Objects to be scanned stand on this disc while it turns. Datum: its axis and underside.

It sits on a gear wheel of 91 mm, centred by a spindle pilot of 11.95 mm that rises 4 mm above the datum. Three countersunk M4 x 20 screws at 13 mm radius hold it. They pass the 6 mm wheel and need about 5 mm of thread in the flange below.

A pinion of 17.6 mm turns at 52.5 mm radius, its top level with the datum, and must not touch. Under the disc are the box's four lid screws at (±55, ±61), with 6 mm heads. They must be reached with the disc in place.

On top lies a loose rubber mat, 213 mm in diameter and 1.5 mm thick. It must not wander, and it should lie flat.

The load is 1 kg, anywhere on the mat. Stray laser light should not be thrown back. Build quantity: 5 a year.

Black acetal reflects little light, and keeps the turning mass low. I rout the disc from sheet and face it on both sides so that it runs true: 220 mm in diameter and 10 mm thick.

A recess 214 mm wide and 1 mm deep holds the mat, which stands 0.5 mm above the rim, so a wide object still rests on rubber. The M4 heads are sunk in the recess's floor. From there a 20 mm screw passes 9 mm of disc and 6 mm of wheel, and leaves 5 mm for the flange.

Underneath, a socket 12 mm wide and 5 mm deep takes the pilot. A groove 22 mm wide and 2 mm deep clears the pinion by 2 mm above and at the sides. The disc is 7 mm thick there. With 10 N at the mat's edge, a 100 mm wide strip sees about 0.8 MPa.

Four 10 mm holes under the mat reach the lid's screws.

The model, in CadQuery:

```python
"""Platter."""

import math
import cadquery as cq

CLEARANCE = {3: 3.4, 4: 4.5, 5: 5.5, 6: 6.6}
SINK = 2.24  # ISO 10642 head diameter over thread diameter
LEAD_IN = 0.5
BOX_DEEP = 160
PANEL = 9
CLEAT = 20
LID_SCREW_GRID = (110, BOX_DEEP - 2 * PANEL - CLEAT)
DRIVE_SCREW = 4
PILOT_D = 12
MODULE = 1
WHEEL_TEETH = 90
PINION_TEETH = 15
CENTRES = MODULE * (WHEEL_TEETH + PINION_TEETH) / 2
PLATTER_D, PLATTER_THICK, PLATTER_CHAMFER = 220, 10, 1
PLATTER_SCREW_R, PLATTER_SOCKET_DEEP = 13, 5
TRACK_WIDE, TRACK_DEEP = 22, 2  # a groove under the platter, clear of the pinion
ACCESS_D = 10  # holes under the mat, through which the lid's screws are turned
MAT_D = 213
MAT_PLAY = 1
MAT_RECESS = 1


def around(radius, angles):
    return [(radius * math.cos(math.radians(a)), radius * math.sin(math.radians(a))) for a in angles]


def grid(wide, deep, x=0, y=0):
    return [(x + i * wide / 2, y + j * deep / 2) for i in (-1, 1) for j in (-1, 1)]


PLATTER_SCREWS = around(PLATTER_SCREW_R, (0, 120, 240))
LID_SCREWS = grid(*LID_SCREW_GRID)

track = (
    cq.Workplane("XY")
    .circle(CENTRES + TRACK_WIDE / 2)
    .circle(CENTRES - TRACK_WIDE / 2)
    .extrude(TRACK_DEEP)
)

platter = (
    cq.Workplane("XY")
    .circle(PLATTER_D / 2)
    .extrude(PLATTER_THICK)
    .edges("%CIRCLE")
    .chamfer(PLATTER_CHAMFER)
    .faces("<Z")
    .workplane()
    .hole(PILOT_D, PLATTER_SOCKET_DEEP)
    .faces("<Z")
    .edges(cq.selectors.RadiusNthSelector(0))
    .chamfer(LEAD_IN)
    .cut(track)
    .faces(">Z")
    .workplane()
    .hole(MAT_D + MAT_PLAY, MAT_RECESS)
    .faces(">Z")
    .workplane()
    .pushPoints(LID_SCREWS)
    .hole(ACCESS_D)
    .faces(">Z")
    .workplane(offset=-MAT_RECESS)
    .pushPoints(PLATTER_SCREWS)
    .cskHole(CLEARANCE[DRIVE_SCREW], SINK * DRIVE_SCREW, 90)
)

result = platter
```
